This is the moving tube of a care robot's lift, which travels 250 mm inside a fixed column and carries arms loaded with 800 N, 483 mm behind its axis. From its lower end, a nut plate bolts on at 0 and the arms' plate at 523 mm, each by four M8 screws on an 82 × 52 mm rectangle (across × fore and aft) that reach up to 22 mm in, and the lift's screw and nut need 29 mm clear inside. The column's bore is 116 × 86 mm, flat to ±48 and ±33 mm from the middle; pads at its mouth leave 96.1 × 66.1 mm, and eight more pads, 24 mm across and standing 9.95 mm proud on 7 mm pegs, must ride on the foot of the 300 tubes made each year. Under every pad, fixed or moving, lies a shim, 0.5 mm thick as drawn and counted in these sizes, which is peeled in steps of 0.05 mm to suit the gap measured between the two tubes.

The tube must slide between the column's pads, carry eight of its own and take screws in both ends. An extrusion in 6063-T6 gives the long straight faces and four screw ports in one section, so only drilling and tapping remain.

The outside is 96 × 66 mm, which leaves 0.1 mm in all between the fixed pads. An extrusion this wide varies by more than that, so the play is set with the shims. The wall is 3 mm. The load gives 800 × 0.483 = 386 N m; with a section modulus of about 20,600 mm³ for the plain box that is 19 MPa, far below the alloy's yield.

The corner ports are tapped M8 to 26 mm, past the longest screw. The peg holes lie 22 mm above the lower end, where the bending has died out. They stand at ±29 mm on the wide faces and ±14 mm on the narrow ones, so every pad stays on the column's flats. Anodising gives the acetal a hard face to run on.

The part in FreeCAD (millimetres):

```python
"""Slider, at its height in the robot with the lift down: its lower end is at z = 238. x runs across, y fore and aft, both from the tube's axis."""

import math

import FreeCAD as App
import Part
from FreeCAD import Vector

SLIDER, SLIDER_WALL, SLIDER_Z = (96, 66), 3, (238, 761)
PORT_R, PORT_CORE = 7, 6.8  # screw ports in the corners of both tubes, tapped M8
GUIDE_PEG = 7
GUIDE_INSET = 22
GUIDE_PITCH = (58, 28)
SIDES = (1, -1)
X, Y, Z = Vector(1, 0, 0), Vector(0, 1, 0), Vector(0, 0, 1)


def rod(d, at, way, length):
    """A cylinder from a point along a direction."""
    return Part.makeCylinder(d / 2, length, Vector(at), way)


def grid(a, b):
    """The corners of a rectangle about the origin."""
    return [(s * a / 2, t * b / 2) for s in SIDES for t in SIDES]


def drilled(d, spots, deep=12):
    """Holes through a wall, square to its face, from 4 mm outside it."""
    return [rod(d, at + normal * 4, -normal, deep) for at, normal in spots]


def tube(size, wall, ends):
    """An extrusion with a screw port in each corner."""
    w, d = size
    z, length = ends[0], ends[1] - ends[0]
    body = Part.makeBox(w, d, length, Vector(-w / 2, -d / 2, z))
    body = body.makeFillet(PORT_R, [e for e in body.Edges if abs(e.Length - length) < 1e-6])

    # The cavity, with the round of a port across each corner
    r = PORT_R - 0.01
    reach = math.sqrt(r**2 - (PORT_R - wall) ** 2)
    x, y = w / 2 - wall, d / 2 - wall
    px, py = w / 2 - PORT_R, d / 2 - PORT_R
    mid = r / math.sqrt(2)
    arcs = []
    for s, t in ((1, 1), (-1, 1), (-1, -1), (1, -1)):
        arc = [
            Vector(s * x, t * (py - reach), z),
            Vector(s * (px - mid), t * (py - mid), z),
            Vector(s * (px - reach), t * y, z),
        ]
        arcs.append(arc if s == t else arc[::-1])
    edges = []
    for arc, following in zip(arcs, arcs[1:] + arcs[:1]):
        edges.append(Part.Arc(*arc).toShape())
        edges.append(Part.LineSegment(arc[-1], following[0]).toShape())
    cavity = Part.Face(Part.Wire(edges)).extrude(Z * length)

    cores = [rod(PORT_CORE, (cx, cy, z - 1), Z, length + 2) for cx, cy in grid(2 * px, 2 * py)]
    return body.cut(cavity).cut(cores)


def guide_spots(size, z, out):
    """Two spots on each side of a tube at that height, facing out or in."""
    return [
        (
            Vector(
                way.x * size[0] / 2 + abs(way.y) * s * GUIDE_PITCH[0] / 2,
                way.y * size[1] / 2 + abs(way.x) * s * GUIDE_PITCH[1] / 2,
                z,
            ),
            way * out,
        )
        for way in (X, -X, Y, -Y)
        for s in SIDES
    ]


SLIDER_GUIDES = guide_spots(SLIDER, SLIDER_Z[0] + GUIDE_INSET, 1)
size = SLIDER
wall = SLIDER_WALL
ends = SLIDER_Z
guides = SLIDER_GUIDES

part = tube(size, wall, ends)
part = part.cut([rod(8, (x, y, z), way, 26) for x, y in grid(size[0] - 2 * PORT_R, size[1] - 2 * PORT_R) for z, way in zip(ends, (Z, -Z))])
part = part.cut(drilled(GUIDE_PEG, guides, 8.5))

result = part
Part.show(result)
```
